Two arc magnets are glued inside a motor can. Glue may let go when a parcel is dropped, so a clip in each of the two gaps between the magnets must push them apart and onto the wall with about 10 N.

Take Z from the can's flange, inward. The gap lies against a flat wall 12.7 mm from the motor's axis; the magnets' edges are radial planes 29° either side of the wall's normal, from Z 9.8 to 51.8. The armature turns between them: its winding is 22.4 mm across from Z 6.5, its core, with insulators, 24.4 mm across from Z 13.5. A sheet-metal plate closes the far end at Z 59.4, except for a notch at the wall, 7 mm wide, in the middle of each gap. Near the mouth a ridge in the wall, up to Z 6, will be pressed in behind the clip.

The clip goes in after the armature, from the mouth. 80,000 a year.

A hairpin of 1.2 mm spring wire does this in one piece, with no tool beyond a wire bender. It lies flat against the wall, where the wire is thin enough to stay clear of the armature.

The legs are straight for 40.7 mm and lie along the magnets' edges, 12.3 mm apart between centres. The wire is formed more open than this, so that squeezing it into the gap loads the magnets; I estimate 12 N, to be tested.

The legs are joined by a half-round bow at the mouth end. The bow crosses the middle of the gap, where the turning core would hit it, so it stays wholly in front of the core. There it clears the winding by 0.3 mm.

The tips bend inward by 15° to lead the clip between the magnets. They reach to the plate at the far end, on either side of its notch, so the clip is trapped between that plate and the ridge.

CAD program (CadQuery, mm):

```python
"""Magnet clip. A hairpin that spreads the magnets against the can. Its tips, bent inward as a lead-in, stand on the plate at the can's far end; the can is staked behind its bow.
The origin lies midway between the legs, where they meet the bow: 12.4 mm inward of the can's flange and 12.1 mm from the motor's axis. Z runs inward."""

import math
import cadquery as cq

CAN_W = 29.4
CAN_T = 2  # the wall is the magnets' yoke: each flat carries half of a pole's flux
MAGNET_EDGE = 29
CLIP_D = 1.2
CLIP_LEG = 40.7
CLIP_KINK = 15
CLIP_KINK_R = 3
CLIP_TIP = 5.5
CLIP_X = CAN_W / 2 - CAN_T - CLIP_D / 2
CLIP_BITE = 0.1  # the legs are drawn this far into the magnets, which the bow spreads with 12 N
CLIP_HALF = CLIP_X * math.tan(math.radians(MAGNET_EDGE)) - (CLIP_D / 2 - CLIP_BITE) / math.cos(math.radians(MAGNET_EDGE))


def polar(r, degrees):
    return r * math.cos(math.radians(degrees)), r * math.sin(math.radians(degrees))


across, along = polar(CLIP_KINK_R, CLIP_KINK)
kink = (CLIP_HALF - CLIP_KINK_R + across, CLIP_LEG + along)
tip = [a + b for a, b in zip(kink, polar(CLIP_TIP, 90 + CLIP_KINK))]
path = (
    cq.Workplane("YZ")
    .moveTo(*tip)
    .lineTo(*kink)
    .tangentArcPoint((CLIP_HALF, CLIP_LEG), relative=False)
    .lineTo(CLIP_HALF, 0)
    .threePointArc((0, -CLIP_HALF), (-CLIP_HALF, 0))
    .lineTo(-CLIP_HALF, CLIP_LEG)
    .tangentArcPoint((-kink[0], kink[1]), relative=False)
    .lineTo(-tip[0], tip[1])
    .wire()
)
tip_plane = cq.Plane(
    origin=(0, tip[0], tip[1]),
    xDir=(1, 0, 0),
    normal=(0, kink[0] - tip[0], kink[1] - tip[1]),
)
clip = cq.Workplane(tip_plane).circle(CLIP_D / 2).sweep(path)

result = clip
```
